Isolate a steering servo from the knocks of an off-road car's frame at its four mounting holes, which makes 80,000 pieces a year. Each hole is 5.7 mm across, in a plastic tab 3.7 mm thick, with a 4 mm slot that opens to the tab's end, 4.4 mm from the hole's centre. The servo's wall stands 4.3 mm from that centre on the other side, and the next hole is 16 mm away along the tab. Midway between the two, a stiffening rib 2.1 mm wide stands on the tab's upper face. An M3 screw passes through in a brass sleeve 3.5 mm across and 7 mm long, with a 0.4 mm rim 5.6 mm wide. The steering link can load one hole with about 33 N sideways. Oil, fuel and dust get on it.

Fuel and oil settle the rubber: NBR, pressed in a shut mould. A 5.7 mm core fills the hole, with a flange 1.6 mm thick on each face, so no metal touches the tab. The sleeve presses on the core with 33 ÷ (3.5 × 3.7) = 2.5 MPa.

The flanges are 8 × 12 mm. They sit 0.5 mm off centre, reaching 3.5 mm toward the servo and 4.5 mm outward, which leaves 0.8 mm to the wall. At 12 mm wide, two neighbours stay 4 mm apart, which leaves 0.95 mm on each side of the tab's stiffening rib. A rib 1.6 mm wide joins the flanges within the slot, through which the soft core can be pushed in from the tab's end.

The whole is 6.9 mm tall. The sleeve leaves 6.6 mm under its rim, so the screw squeezes the rubber by 0.3 mm and then tightens on brass. The 3.3 mm hole grips the sleeve, so it does not drop out before fitting.

CAD program (CadQuery, mm):

```python
"""Grommet."""

import cadquery as cq

TAB_T = 3.7
MOUNT_D = 5.7
GROMMET_L, GROMMET_W, GROMMET_FLANGE_T, GROMMET_R, GROMMET_OFFSET, GROMMET_HOLE_D, GROMMET_RIB_W = 8, 12, 1.6, 1, 0.5, 3.3, 1.6


height = TAB_T + 2 * GROMMET_FLANGE_T

flange = (
    cq.Workplane("XY")
    .center(-GROMMET_OFFSET, 0)
    .rect(GROMMET_L, GROMMET_W)
    .extrude(GROMMET_FLANGE_T)
    .edges("|Z")
    .fillet(GROMMET_R)
    .faces("<Z")
    .edges()
    .fillet(0.5)
)
top_flange = flange.mirror("XY").translate((0, 0, height))

post = cq.Workplane("XY", origin=(0, 0, GROMMET_FLANGE_T)).circle(MOUNT_D / 2).extrude(TAB_T)
rib = (
    cq.Workplane("XY", origin=(-GROMMET_L / 4, 0, GROMMET_FLANGE_T))
    .rect(GROMMET_L / 2, GROMMET_RIB_W)
    .extrude(TAB_T)
)
hole = cq.Workplane("XY").circle(GROMMET_HOLE_D / 2).extrude(height)

grommet = flange.union(post.union(rib)).union(top_flange).cut(hole)

result = grommet
```
